A fitter crimps this part onto an underground cable's aluminium conductor, either 1/0 AWG stranded (53 mm²) or 2/0 solid (67 mm²), both under 9.6 mm across. Its upper end is welded to a solid copper contact head, 18 mm across, and the finished lug is pushed up a 19 mm rubber bore. It carries 200 A all the time and 10 kA for ten cycles. The barrel is live at the cable's high voltage. A conductive lining at the same voltage keeps the air round it free of electric stress down to 72 mm below the weld, and the barrel must end well inside that. 100,000 are made a year.

The conductor is aluminium, so the barrel is too: 1350, nearly pure, which conducts well and flows in the crimp.

Outside it is 15.9 mm, clear of the 19 mm bore. The hole is 10 mm, which takes both conductors. The wall then has 119 mm², more than either conductor, and runs at 1.7 A/mm². Ten cycles at 10 kA warm it by about 14 K.

The length is 54 mm, so it stops 18 mm short of the lining's end. The hole is 46 mm deep, and past the drill's point 5 mm of solid metal remain below the weld.

A friction weld needs solid faces, so a longer solid slug is welded to the copper first. Only then is the flash turned off, the end faced to length and the hole drilled. The open end has 1 mm chamfers outside and in the bore.

The part in build123d (millimetres):

```python
"""Lug barrel."""

from build123d import *

LUG_CHAMFER = 1
BARREL_D, BARREL_L, BARREL_BORE, BARREL_DEPTH = 5 / 8 * IN, 54, 10, 46
DRILL_POINT = 0.3  # of the diameter, at 118 degrees


def outline(*corners, plane=Plane.XZ):
    """A sketch through the corners (u, v), or (u, v, radius) where they are rounded."""
    with BuildSketch(plane) as s:
        with BuildLine():
            Polyline(*[c[:2] for c in corners], close=True)
        make_face()
        for u, v, *radius in corners:
            if radius:
                fillet(s.vertices().sort_by_distance((u, v, 0))[0], *radius)
    return s.sketch


r, bore, floor = BARREL_D / 2, BARREL_BORE / 2, BARREL_DEPTH - BARREL_L
with BuildPart() as p:
    revolve(outline((0, 0), (r, 0), (r, -BARREL_L), (bore, -BARREL_L), (bore, floor), (0, floor + DRILL_POINT * BARREL_BORE)))
    chamfer(p.faces().sort_by(Axis.Z)[0].edges(), LUG_CHAMFER)

result = p.part
```
